Opposite its reducer, a robot's tilting wrist needs a hollow pivot that carries up to 1,500 N across the axis and lets three leads of 6, 5 and 4 mm through, in a bush 22 mm outside. Take the wrist's seat as datum: it has a 56 mm bore and six M3 threads, 7 mm deep, on a 64 mm circle. A lip seal for a 35 mm shaft lies from 12.5 to 19.5 mm out, and a 6906 bearing (30 × 47 × 9 mm) from 21 to 30 mm, its outer ring free to float. The fork round the seat leaves a 74 mm bore, and its bearing carrier begins 9.5 mm out. The wrist swings 115° each way; 300 are made a year.

One turned piece can centre on the wrist, run in the seal and carry the bearing, so I turn it from C45 bar, which gives the lip a steel surface.

A 3 mm pilot fits the 56 mm bore. The flange is 72 mm across and 4 mm thick; with M3 heads on it, it stands 7 mm out and stays 2.5 mm short of the carrier. From there the shaft is 35 mm for the seal, then steps to a 30.01 mm journal at 21 mm, where the bearing stops. The outer ring floats, so the inner one must be held: a circlip groove of 28.6 mm diameter begins at 30 mm.

The 22 mm bore takes the bush, and its mouth toward the wrist is widened for the leads. At the flange, 1,500 N × 21.5 mm over 3,550 mm³ gives 9 MPa, so the leads and the bought parts set the sizes.

The part in FreeCAD (millimetres):

```python
"""Trunnion."""

import math

import FreeCAD as App
import Part
from FreeCAD import Vector

FIT = 0.03  # play of a pilot in its seat
JOURNAL = 0.01
CLEAR = {3: 3.4, 4: 4.5, 5: 5.5, 6: 6.6, 8: 9, 10: 11, 12: 13.5, 16: 18}
UP = Vector(0, 0, 1)


def polar(radius, angle):
    return radius * math.cos(math.radians(angle)), radius * math.sin(math.radians(angle))


def ring(circle, count, start=None):
    """Points on a bolt circle, by default to both sides of x."""
    return [polar(circle / 2, (180 / count if start is None else start) + 360 * k / count) for k in range(count)]


def turned(profile):
    """Revolves the corners (radius, z) about z."""
    points = [Vector(r, 0, z) for r, z in profile]
    return Part.Face(Part.makePolygon(points + points[:1])).revolve(Vector(0, 0, 0), UP, 360)


def clearance(points, z, m, depth):
    """Cutters for clearance holes that go down from z."""
    return [Part.makeCylinder(CLEAR[m] / 2, depth, Vector(x, y, z - depth)) for x, y in points]


TRUNNION_FLANGE, TRUNNION_PILOT, TRUNNION_T, TRUNNION_BORE = 72, 56, 4, 22
TRUNNION_POINTS = ring(64, 6)
TRUNNION_HOLES = clearance(TRUNNION_POINTS, TRUNNION_T, 3, TRUNNION_T)
J5_BEARING, J5_SEAL, J5_BEARING_Z = (30, 47, 9), (35, 45, 7), 21  # 6906; its place is from the trunnion's face
CIRCLIP = (28.6, 1.5)  # DIN 471 for 30: groove diameter and ring thickness


def spigot(d, z, height, play=FIT):
    """Corners of a pilot that stands up from z, with its lead-in."""
    r = (d - play) / 2
    return [(r, z), (r, z + height - math.copysign(0.5, height)), (r - 0.5, z + height)]


GROOVE_Z = J5_BEARING_Z + J5_BEARING[2]
TRUNNION_END = GROOVE_Z + 4


def trunnion_profile():
    """Hollow for the leads of axis 6.."""
    r, seal, journal, end = TRUNNION_BORE / 2, J5_SEAL[0] / 2, (J5_BEARING[0] + JOURNAL) / 2, TRUNNION_END
    flange = [(r, -1), (r + 2, -3), *spigot(TRUNNION_PILOT, 0, -3)[::-1], (TRUNNION_FLANGE / 2, 0), (TRUNNION_FLANGE / 2, TRUNNION_T), (seal, TRUNNION_T)]
    return [*flange, (seal, J5_BEARING_Z - 1), (seal - 0.5, J5_BEARING_Z), (journal, J5_BEARING_Z), (journal, end - 0.5), (journal - 0.5, end), (r, end)]


CIRCLIP_GROOVE = [(CIRCLIP[0] / 2, GROOVE_Z), (J5_BEARING[0], GROOVE_Z), (J5_BEARING[0], GROOVE_Z + CIRCLIP[1] + 0.1), (CIRCLIP[0] / 2, GROOVE_Z + CIRCLIP[1] + 0.1)]

trunnion = turned(trunnion_profile())
trunnion = trunnion.cut(turned(CIRCLIP_GROOVE))
trunnion = trunnion.cut(TRUNNION_HOLES)

result = trunnion
Part.show(result)
```
